- Passes a damper's spring force to the damper's body and sets how far the spring is compressed at rest.
- Body: 14 mm round, with a 20 mm collar whose lower face lies 29 mm below the top eye. The spacer slides on from below.
- Spring: 20 mm outside, 17.2 inside, 62 long when free, about 1 N/mm. Its lower seat is 15 mm above the lower eye.
- At rest the eyes are 103 mm apart and the spring must give 18 N. Fully compressed it gives 40 N.
- A second damper stands parallel to it, 35 mm away.
- 16 a year, used outdoors among dust and grit.

For 18 N the spring must be 62 - 18 = 44 mm long. Of the 103 mm between the eyes, 29 go to the collar and 15 to the lower seat, so 103 - 29 - 15 - 44 = 15 mm is left for the spacer.

It is 23 mm across, wider than the 20 mm spring, so the end coil rests fully on its shoulder. A 16.8 mm spigot reaches 2 mm into the spring and centres it with 0.2 mm of play all round. The 14.2 mm bore slides over the body by hand.

The load is only 40 N, so plastic is enough. Acetal turns cleanly, takes up little water and does not scratch the anodised body. Turning and boring from bar needs no tool, and another length for another load is a change of one cut.

CAD program (FreeCAD, mm):

```python
"""Preload spacer."""

import FreeCAD as App
import Part
from FreeCAD import Vector

BODY_D = 14
COLLAR_END = 29
SPACER_D, SPACER_L, SPIGOT_D = 23, 15, 16.8
Z = Vector(0, 0, 1)


def rod(profile):
    """Revolves the outer profile of a turned piece, closed on its axis."""
    corners = [(0, profile[0][1]), *profile, (0, profile[-1][1])]
    points = [Vector(r, 0, z) for r, z in corners]
    section = Part.Face(Part.makePolygon(points + points[:1]))
    return section.revolve(Vector(0, 0, 0), Z, 360)


def plain(d, start, end, edge=0.3):
    """The profile of a plain round with both edges broken."""
    return [(d / 2 - edge, start), (d / 2, start + edge), (d / 2, end - edge), (d / 2 - edge, end)]


SPACER_PROFILE = [*plain(SPIGOT_D, -COLLAR_END - SPACER_L - 2, 0)[:2], (SPIGOT_D / 2, -COLLAR_END - SPACER_L), *plain(SPACER_D, -COLLAR_END - SPACER_L, -COLLAR_END, 0.5)]
SPACER_BORE = BODY_D + 0.2

spacer = rod(SPACER_PROFILE)
spacer = spacer.cut(Part.makeCylinder(SPACER_BORE / 2, 200, Vector(0, 0, -100), Z))

result = spacer
Part.show(result)
```
